Three small check valves in a toy water pump share one closing piece: inlet, outlet and air. Please design it.

Measure along the flow from the face of the rubber washer on which it closes.
- Washer: EPDM, 50 Shore A, 2 mm thick, hole 3.2. A hard cap lies behind it.
- Chamber: bore 7.0, 7.2 deep. Three ribs start 3.2 mm from the washer and leave 4.7 mm between them.
- Spring: stainless, 0.2 wire, outside 4.2, free length 6, rate 0.044 N/mm; it stands on the chamber's floor.

The hose before it has a 2.5 mm bore, and the valve should not be tighter than that. It must open at a few kPa, and hold 3 bar backward when the nozzle is blocked. It sees tap and pond water and may dry out between summers. 150,000 a year.

With a soft seat given, the poppet should be hard, so it is a plain ABS moulding.

- **Seal:** a raised ring, 4 to 5 mm across, presses on the washer. If the disc sits as far off centre as the chamber allows, 0.4 mm, the ring's outer edge still covers the 3.2 mm hole.
- **Lift:** the disc's back lies at 2.2 mm and meets the ribs at 3.2, so it opens by 1 mm. The disc is 6.2 mm across so that this holds off centre too. One of 5.6 mm can sit 0.7 mm off; its edge is then 2.1 mm from the axis on one side, where the rib begins at 2.35, so it slips past that rib and can tip. With 0.4 mm of play, the 6.2 mm disc overlaps every rib by at least 0.3 mm, and still leaves over 6 mm² round it for water.
- **Stem:** 1.7 mm thick, it stays in the washer's hole and ends 0.4 mm short of the cap. It leaves 5.8 mm² for water, against 4.9 in the hose.
- **Spring seat:** a 3.2 mm spigot inside the spring. Closed, the spring is 5 mm long and presses with 0.044 N, so the valve opens at about 3 kPa.

At 3 bar the ring presses on the rubber with under 1 MPa. The mould parts behind the disc, away from the sealing ring.

The part in build123d (millimetres):

```python
"""Valve poppet. A raised ring seals on the washer; the stem runs in the washer's hole."""

import math
from build123d import *

POPPET_D = 6.2  # wide enough to meet all three ribs even when it sits off centre
POPPET_BACK = 2.2
SIDE = Plane.XZ  # plans in (X, Z), heights along -Y


def outline(points):
    """A face from corners (x, y) or (x, y, radius)."""
    if not isinstance(points, list):
        return points
    ring = list(points)
    if sum(a[0] * b[1] - a[1] * b[0] for a, b in zip(ring, ring[1:] + ring[:1])) < 0:
        ring.reverse()
    turns = []
    for before, here, after in zip(ring[-1:] + ring[:-1], ring, ring[1:] + ring[:1]):
        p, radius = Vector(*here[:2]), here[2] if len(here) > 2 else 0
        a, b = Vector(*before[:2]) - p, Vector(*after[:2]) - p
        half = math.radians(a.get_angle(b)) / 2
        run = min(radius / math.tan(half), *(v.length * (0.48 if len(o) > 2 and o[2] else 0.9) for v, o in ((a, before), (b, after))))
        a, b = a.normalized(), b.normalized()
        turns.append([p + a * run, p + (a + b).normalized() * (run * (1 - math.sin(half)) / math.cos(half)), p + b * run] if run > 0.01 else [p])
    arcs = [Edge.make_three_point_arc(*t) for t in turns if len(t) == 3]
    return Face(Wire([*arcs, *(Edge.make_line(a[-1], b[0]) for a, b in zip(turns, turns[1:] + turns[:1]))]))


def spun(profile):
    """A profile (r, z) revolved about Z."""
    return revolve(outline(profile).moved(SIDE.location), Axis.Z, mode=Mode.PRIVATE).solid()


r = POPPET_D / 2
with BuildPart() as poppet:
    add(spun([(0, -1.6), (0.6, -1.6), (0.85, -1.3), (0.85, 0.5), (1.7, 0.5), (2, 0), (2.5, 0), (r, 0.5), (r, POPPET_BACK), (1.6, POPPET_BACK),
              (1.6, POPPET_BACK + 1.4), (1.2, POPPET_BACK + 1.8), (0, POPPET_BACK + 1.8)]))

result = poppet.part
```
